Inside a 13 mm robot joint, a crank tilted by 3° carries this gear, which must turn the crank's speed down by 190 to 1. Datum is the point where the tilted and the straight axis cross, z forward along the gear's own axis.

Ahead of it lie two steel rings of 60° vee teeth, hollow by 10° and aimed at the datum. The fixed one has 81 teeth, from radius 4.3 to 5.1 mm. The output one has 57, from 3.1 to 3.8 mm, and gives up to 0.053 N m. A spring presses the gear forward with 18 N.

The crank holds two ball bearings: 8 × 2 mm with its rear face at z = −4.75, and 6 × 2 mm with a flange of 7.2 × 0.6 mm that starts at z = −2.75. The housing's bore is 10.6 mm. The crank reaches 8550 rpm. The teeth run in grease, the ball bearings in light oil. Quantity: 80 a year.

One tooth fewer than each mate gives the ratio: 80 outer and 56 inner teeth make 80 × 57 / (80 × 57 − 81 × 56) = 190. The mates are hollow by 10° and the gear is tilted by 3°, so its face is domed by 13°.

The teeth slide a little on steel, so I choose phosphor bronze. The blank is turned, with both bearing seats bored in one holding. Both rings of teeth are milled in another, so that they share one apex. A vee groove at radius 4.03 mm parts them.

The 30° flanks push the gear back against the spring. I estimate that the teeth lift by 0.04 mm at peak torque, out of 0.23 mm of working depth; this is to be tested.

The rim is 10.2 mm across. Tilted by 3° it reaches a radius of 5.2 mm, which leaves 0.1 mm in the housing. The hub is 9.4 mm, with 0.7 mm of wall round the rear bearing.

The part in FreeCAD (millimetres):

```python
"""Wobble gear. Its origin is the apex; a tooth of each ring lies along x."""

import math
import FreeCAD as App
import Part
from FreeCAD import Vector


class Bearing:
    def __init__(self, bore, d, w, inner, outer):
        self.bore, self.d, self.w, self.inner, self.outer = bore, d, w, inner, outer


GRIP = 0.0007  # interference of a bearing's pressed ring, as a share of its diameter: this takes at most 0.004 of the 0.005 to 0.01 of radial play
LEAD_IN, LEAD_STEP, EDGE = 0.3, 0.15, 0.1  # a lead-in is 45 degrees, or rises by the step where the wall is thin
CRANK_BEARING = Bearing(4, 8, 2, 5, 7)  # MR84, at the crank's foot and in the wobble gear: 50 of 140 N
SWASH_BEARING = Bearing(3, 6, 2, 3.7, 5.2)
FLANGE_W = 0.6
WOBBLE_TEETH = 80
INNER_TEETH = 56
WOBBLE_TILT, PITCH_CONE = 3, 10  # fixed and output gear are hollow by this cone; the wobble gear is domed by the sum
TOOTH_ANGLE, TOOTH_TIP = 60, 0.72  # the tip, as a share of a full vee's height over the pitch cone
OUTER_THIN, INNER_THIN = 0.005, 0.025  # the roots lie deeper by these shares, so that both rings of teeth seat together
GEAR_D, GROOVE_R, GROOVE_FLOOR = 10.2, 4.03, -1.17  # a vee groove parts the two rings
WOBBLE_BACK, WOBBLE_RIM, WOBBLE_HUB_D, FLANGE_ROOM_D = -4.75, -2, 9.4, 7.3
WOBBLE_STEP = WOBBLE_BACK + CRANK_BEARING.w
SEAM = (180 / WOBBLE_TEETH + 180 / INNER_TEETH) / 2  # this angle lies in a gap of both rings, so the seam splits no tooth

ORIGIN, Z_AXIS = Vector(0, 0, 0), Vector(0, 0, 1)


def grip(d):
    """The interference of a bearing's pressed ring."""
    return round(d * GRIP, 3)


def section(*points):
    """A half section, as (radius, z) corners, for revolving about z."""
    corners = [Vector(r, 0, z) for r, z in points]
    face = Part.Face(Part.makePolygon(corners + corners[:1]))
    return face.rotated(ORIGIN, Z_AXIS, SEAM)


class Crown:
    def __init__(self, teeth, root, tip, flank):
        self.teeth, self.root, self.tip, self.flank = teeth, root, tip, flank


def crown(teeth, cone, thin):
    """A ring of vee teeth that point up: how far its roots and tips fall for each mm of radius, and how far a flank leans."""
    pitch, vee = math.tan(math.radians(cone)), math.tan(math.radians(TOOTH_ANGLE / 2))
    flank = vee / math.sqrt(1 - (vee * pitch) ** 2)
    height = math.pi / (2 * teeth * flank)
    return Crown(teeth, pitch + height * (1 + thin), pitch - height * TOOTH_TIP, flank)


WOBBLE_CROWN = crown(WOBBLE_TEETH, PITCH_CONE + WOBBLE_TILT, OUTER_THIN)
INNER_CROWN = crown(INNER_TEETH, PITCH_CONE + WOBBLE_TILT, INNER_THIN)


def tooth_gap(teeth, inner, outer):
    """One vee gap along x, between two radii; its root runs toward the apex."""
    ends = []
    for x in (inner, outer):
        root, top = -x * teeth.root, 0.01 - x * teeth.tip
        half = (top - root) * teeth.flank
        ends.append(Part.makePolygon([Vector(x, 0, root), Vector(x, half, top), Vector(x, -half, top), Vector(x, 0, root)]))
    return Part.makeLoft(ends, True, True)


rim, hub, aft, fore = GEAR_D / 2, WOBBLE_HUB_D / 2, (CRANK_BEARING.d - grip(CRANK_BEARING.d)) / 2, (SWASH_BEARING.d - grip(SWASH_BEARING.d)) / 2
vee = -GROOVE_FLOOR * math.tan(math.radians(TOOTH_ANGLE / 2))
gear = section((fore, -fore * INNER_CROWN.tip), (GROOVE_R, -GROOVE_R * INNER_CROWN.tip), (GROOVE_R, -GROOVE_R * WOBBLE_CROWN.tip), (rim, -rim * WOBBLE_CROWN.tip),
               (rim, WOBBLE_RIM), (hub, WOBBLE_RIM - (rim - hub)), (hub, WOBBLE_BACK + EDGE), (hub - EDGE, WOBBLE_BACK), (aft + LEAD_STEP, WOBBLE_BACK),
               (aft, WOBBLE_BACK + LEAD_IN), (aft, WOBBLE_STEP), (FLANGE_ROOM_D / 2, WOBBLE_STEP), (FLANGE_ROOM_D / 2, WOBBLE_STEP + FLANGE_W),
               (fore + LEAD_STEP, WOBBLE_STEP + FLANGE_W), (fore, WOBBLE_STEP + FLANGE_W + LEAD_STEP)).revolve(ORIGIN, Z_AXIS, 360)
groove = section((GROOVE_R, GROOVE_FLOOR), (GROOVE_R - vee, 0), (GROOVE_R + vee, 0)).revolve(ORIGIN, Z_AXIS, 360)
gear = gear.cut(groove)
for teeth, inner, outer in ((INNER_CROWN, fore - EDGE, GROOVE_R), (WOBBLE_CROWN, GROOVE_R, rim + EDGE)):
    gap = tooth_gap(teeth, inner, outer)
    gear = gear.cut([gap.rotated(ORIGIN, Z_AXIS, (i + 0.5) * 360 / teeth.teeth) for i in range(teeth.teeth)])

result = gear
Part.show(result)
```
